- Leads water from an intake chamber to the impeller of a small jet drive, and surrounds the impeller.
- Datum: the jet's axis, and the forward face of a 3 mm thick mounting ring in the drive's housing. Forward is positive.
- Ring: bore 79.4 mm, six 4.5 mm holes on a 100 mm circle. M4 screws come through from aft.
- Aft of the ring, a nozzle has a socket of 79.4 mm bore, with its floor at -4.5 and a 0.8 mm radius in the corner.
- Impeller: 72 mm diameter, blades from 4 to 20 mm, 6,400 rpm.
- The intake's opening begins at 52 mm. The chamber's inside radius is about 62 mm.
- Flow 16 l/s, pressure up to 0.4 bar.
- Salt water with some sand.
- Make 2,000 a year.

Water turns from the chamber into the tube here, and a sharp lip would tear the flow just ahead of the blades. The inlet is therefore a bell mouth of 21 mm radius that ends 51 mm forward of the ring, just short of the intake's opening.

The tube's bore is 74 mm at its aft end and, for draft, 74.7 mm where the bell mouth begins, which gives the blades 1.1 to 1.2 mm at the tips. PA6 with 30% glass keeps that gap stiffly enough and doesn't corrode. At 0.4 bar the 2.5 mm wall carries 0.04 x 37 / 2.5 = 0.6 MPa, so stiffness and moulding set the wall, not strength.

A flange 112 mm in diameter lies on the ring, 4.5 mm thick at the tube and 3.9 mm at the rim, with six holes for M4 heat-set inserts. At the holes it is 4.1 mm thick, which takes an insert 4 mm long. The holes are 5.6 mm, which the usual M4 insert needs; 5 mm would be 0.6 mm too small. The same screws can then clamp nozzle, ring and duct together. The tube's 79 mm end passes through the ring into the nozzle's socket and centres both. It ends at -4.2 mm, 0.3 mm short of the socket's floor. An end just as long as ring and socket are deep, 4.5 mm, would have to seat at once with the flange, and its 0.5 mm chamfer wouldn't quite clear the socket's 0.8 mm corner radius: with 0.2 mm of play it reaches 0.7 mm from the socket's wall. The shorter end clears radius and floor, and the flange alone seats.

The part in FreeCAD (millimetres):

```python
"""Duct. z runs forward along the jet's axis; the brief's datum, the ring's forward face, lies at z = 53."""

import math

import FreeCAD as App
import Part
from FreeCAD import Vector

POD_RING = (50, 53)
TIP_R = 36
BORE_R, DUCT_WALL, DUCT_Z, DUCT_FLANGE, BELL, DUCT_PCD = TIP_R + 1, 2.5, 48.8, (56, 4.5), (83, 21), 100  # DUCT_Z keeps the tube's end 0.3 clear of the floor of the nozzle's socket
BELL_R = BORE_R + BELL[1] + 2.3
DUCT_CHAMFER = 0.5


def ring(diameter, count):
    angles = [2 * math.pi * k / count for k in range(count)]
    return [Vector(diameter / 2 * math.cos(a), diameter / 2 * math.sin(a), 0) for a in angles]


def rounding(before, corner, after, radius):
    """Start, middle and end of the arc that rounds a corner."""
    u = (before - corner).normalize()
    v = (after - corner).normalize()
    half = u.getAngle(v) / 2
    inward = (u + v).normalize()
    reach = radius / math.tan(half)
    middle = corner + inward * (radius / math.sin(half) - radius)
    return corner + u * reach, middle, corner + v * reach


def turned(*profile):
    """A profile of (r, z) revolved about z; a third number rounds that corner."""
    points = [Vector(p[0], 0, p[1]) for p in profile]
    edges = []
    last = points[0]
    for k in range(1, len(points)):
        if len(profile[k]) > 2:
            start, middle, end = rounding(points[k - 1], points[k], points[(k + 1) % len(points)], profile[k][2])
            edges.append(Part.LineSegment(last, start).toShape())
            edges.append(Part.Arc(start, middle, end).toShape())
            last = end
        else:
            edges.append(Part.LineSegment(last, points[k]).toShape())
            last = points[k]
    edges.append(Part.LineSegment(last, points[0]).toShape())
    return Part.Face(Part.Wire(edges)).revolve(Vector(0, 0, 0), Vector(0, 0, 1), 360)


def duct_bore():
    """The water's way through the duct: a bell mouth, and the tube in which the impeller runs."""
    throat, flare = BELL
    start = Vector(BORE_R + 0.35, 0, throat)
    end = Vector(BORE_R + 0.35 + flare, 0, throat + flare)
    centre = Vector(BORE_R + 0.35 + flare, 0, throat)
    middle = centre + Vector(-1, 0, 1).normalize() * flare
    bell = Part.Arc(start, middle, end).toShape()
    sides = Part.makePolygon([end, Vector(0, 0, throat + flare), Vector(0, 0, DUCT_Z), Vector(BORE_R, 0, DUCT_Z), start])
    section = Part.Face(Part.Wire([bell] + sides.Edges))
    return section.revolve(Vector(0, 0, 0), Vector(0, 0, 1), 360)


DUCT_POINTS = [Vector(0, 0, POD_RING[1]) + p for p in ring(DUCT_PCD, 6)]

(throat, flare), (rim, thick), z = BELL, DUCT_FLANGE, POD_RING[1]
outer = BORE_R + DUCT_WALL
duct = turned((0, DUCT_Z), (outer - DUCT_CHAMFER, DUCT_Z), (outer, DUCT_Z + DUCT_CHAMFER), (outer + 0.05, z), (rim, z), (rim, z + thick - 0.6), (outer + 0.1, z + thick, 1), (outer + 0.35, throat + flare - DUCT_WALL - 1, flare - DUCT_WALL - 1),
              (BELL_R, throat + flare - DUCT_WALL), (BELL_R, throat + flare), (0, throat + flare))
duct = duct.cut(duct_bore())
for point in DUCT_POINTS:
    duct = duct.cut(Part.makeCylinder(2.8, thick, point))  # for M4 heat-set inserts

result = duct
Part.show(result)
```
